- Inside a hinged gate, this part presses a soft gasket on the six mouths of a reagent cartridge and brings air to each.
- Datum: middle of the cartridge, which is 32 × 45 mm. The mouths stand in 2 × 3 at 13 mm pitch, three along y.
- Air barbs: M3, thread 3.5 mm long, one over each mouth.
- The gate holds the part by two shoulder screws with M3 ends at x = 0, y = ±23. A spring of 9 mm outside diameter sits round each; together they press with 51 N.
- The part floats 1.5 mm up and down. Side walls 45.4 mm apart end 4 mm below its underside.
- All six mouths need even pressure.
- 300 a year.

Even pressure asks for a stiff plate, and the barbs ask for at least 3.5 mm of thread. A 4 mm sheet of 6061 does both. The springs press at y = ±23 and the mouths push back in three rows, so the bending moment in the middle is 25.5 × 23 − 17 × 13 = 365 N mm. The plate bows by about 0.01 mm, which a soft gasket doesn't notice.

The body is 31 × 44 mm, just inside the cartridge's outline. Two ears, 16 mm wide, reach out to y = ±28 and give each spring a full seat. They pass over the side walls and still clear them by 2.5 mm at the bottom of the float.

The outline is laser-cut. All eight holes are M3, so one drill and one tap in a jig make them. Then the plate is tumbled and anodised.

CAD program (build123d, mm):

```python
"""Seal plate. Carries the gasket and the six air barbs; two shoulder screws in its ears hang it in the gate."""

from build123d import *

CARTRIDGE_SIZE = (32, 45)
CHANNEL_PITCH = 13
CHANNELS = [(i * CHANNEL_PITCH / 2, j * CHANNEL_PITCH) for i in (-1, 1) for j in (-1, 0, 1)]
SEAL_T = 4
SEAL_EAR = (16, 56)
SEAL_SCREWS = [(0, -23), (0, 23)]
CUT = Mode.SUBTRACT


def cut_circles(points, d):
    with Locations(*points):
        Circle(d / 2, mode=CUT)


with BuildPart() as plate:
    with BuildSketch() as outline:
        Rectangle(CARTRIDGE_SIZE[0] - 1, CARTRIDGE_SIZE[1] - 1)
        Rectangle(*SEAL_EAR)
        fillet(outline.vertices(), 2)
        cut_circles(CHANNELS + SEAL_SCREWS, 3)
    extrude(amount=SEAL_T)

result = plate.part
```
